The flight electronics of a one-off multicopter need a housing behind the seat back, just below the passenger's head rest, outdoors in the sun. Datum: midway between its four mounting screws, on the panel's rear face; x right, y up, z rearward.

- Four M4 screws into the panel at x = +-53, y = +-49, driven from inside.
- Circuit board 100 x 90 mm in the middle, M3 screws at +-45, +-40, at least 6 mm clear beneath.
- Autopilot 44 x 82 x 18 mm on 4 mm foam, at x = -77.
- Battery 34 x 84 x 24 mm at x = 77, which must not shift.
- Four M12 cable glands: one in each side wall at y = -20, one more on the right at y = 12, one on top at x = 0. An M12 charge socket on top at x = 34.
- A lid, flat outside, that is opened often and fits only one way round. Two ribs under it, 22.2 mm high, stand over the battery, with 4 mm foam between.
- Room: 320 mm wide between the posts.
- One a year.

One box doesn't repay a mould, and its posts and pocket would be loose parts in sheet metal. I print it in ASA, which stands sunlight, with its floor on the bed so that everything inside grows upward.

Autopilot, board and battery lie side by side, which gives 220 x 116 mm outside with 3 mm walls. The panel screws fall just outside the board's corners, so the box comes off with the board in place.

Four posts hold the board 8 mm above the floor. The battery drops into a pocket with 0.5 mm of play all round and walls 18 mm high. Above it 25 mm stay free, enough for it to climb out, so the lid's ribs reach down to z = 29.8 and squeeze the foam on it from 4 to 2.8 mm. The gland holes are centred at z = 36, so their lower edges clear the autopilot's top at z = 25. That and the rim above them make the box 52 mm deep.

Printed threads wear when a lid is opened often, so posts and corner bosses have 4 mm holes for brass M3 inserts. A single notch in the lower wall takes a lug on the lid and keys it.

The model, in OpenSCAD:

```openscad
// Avionics box.

$fn = 96;
eps = 0.01;

CORNERS = [[1, 1], [-1, 1], [-1, -1], [1, -1]];  // upper right, upper left, lower left, lower right
CLEAR_4 = 4.5;  // clearance hole
BOX = [220, 116, 52];
BOX_WALL = 3;
BOX_R = 8;
LID_KEY = [10, 6];  // a lug on the lid and its notch in the lower wall: the lid seats one way only
LID_SCREWS = [for (c = CORNERS) [c.x * (BOX.x / 2 - BOX_R), c.y * (BOX.y / 2 - BOX_R)]];
BOX_SCREWS = [for (c = CORNERS) [c.x * 53, c.y * 49]];
INSERT_D = 4;
INSERT_L = 6;
BOARD_Z = 11;
BOARD_SCREWS = [for (c = CORNERS) [c.x * 45, c.y * 40]];
SOCKET_LEFT_Y = -20;
SOCKET_RIGHT_Y = -20;
SOCKET_STOP_A_Y = 12;
CELLS = [34, 84, 24];  // 3S 1500 mAh
CELLS_X = 77;
POCKET_H = 18;
GLAND_Z = 36;
GLAND_HOLE = 12.4;
// point on the wall, direction out of it
GLANDS = [
    [[BOX.x / 2, SOCKET_RIGHT_Y], 0],
    [[-BOX.x / 2, SOCKET_LEFT_Y], 180],
    [[BOX.x / 2, SOCKET_STOP_A_Y], 0],
    [[0, BOX.y / 2], 90]
];
CHARGE_AT = [34, BOX.y / 2];

module rounded_rectangle(x, y, r) {
    offset(r = r)
        square([x - 2 * r, y - 2 * r], center = true);
}

module shell() {
    difference() {
        linear_extrude(BOX.z)
            rounded_rectangle(BOX.x, BOX.y, BOX_R);
        translate([0, 0, BOX_WALL])
            linear_extrude(BOX.z)
                difference() {
                    rounded_rectangle(BOX.x - 2 * BOX_WALL, BOX.y - 2 * BOX_WALL, BOX_R - BOX_WALL);
                    for (p = LID_SCREWS)
                        translate(p)
                            circle(BOX_R - 2);
                }
    }
}

// pocket for the cells
module pocket() {
    translate([CELLS_X, 0, BOX_WALL - eps])
        linear_extrude(POCKET_H + eps)
            difference() {
                square([CELLS.x + 5, CELLS.y + 5], center = true);
                square([CELLS.x + 1, CELLS.y + 1], center = true);
            }
}

module insert_hole() {
    depth = INSERT_L + 1.5;
    translate([0, 0, -depth])
        cylinder(d = INSERT_D, h = depth + eps);
}

module wall_hole(at, angle) {
    translate([at.x, at.y, GLAND_Z])
        rotate([0, 90, angle])
            translate([0, 0, -BOX_WALL - 1])
                cylinder(d = GLAND_HOLE, h = BOX_WALL + 1 + eps);
}

difference() {
    union() {
        shell();
        for (p = BOARD_SCREWS)
            translate(p)
                cylinder(r = 4.5, h = BOARD_Z);
        pocket();
    }

    for (p = LID_SCREWS)
        translate([p.x, p.y, BOX.z])
            insert_hole();
    for (p = BOARD_SCREWS)
        translate([p.x, p.y, BOARD_Z])
            insert_hole();

    for (p = BOX_SCREWS)
        translate([p.x, p.y, -eps])
            cylinder(d = CLEAR_4, h = BOX_WALL + 2 * eps);

    for (g = GLANDS)
        wall_hole(g[0], g[1]);
    wall_hole(CHARGE_AT, 90);

    // notch for the lid's lug
    translate([-(LID_KEY.x + 1) / 2, -BOX.y / 2 - BOX_WALL, BOX.z - LID_KEY.y - 0.5])
        cube([LID_KEY.x + 1, 2 * BOX_WALL + eps, LID_KEY.y + 0.5 + eps]);
}
```
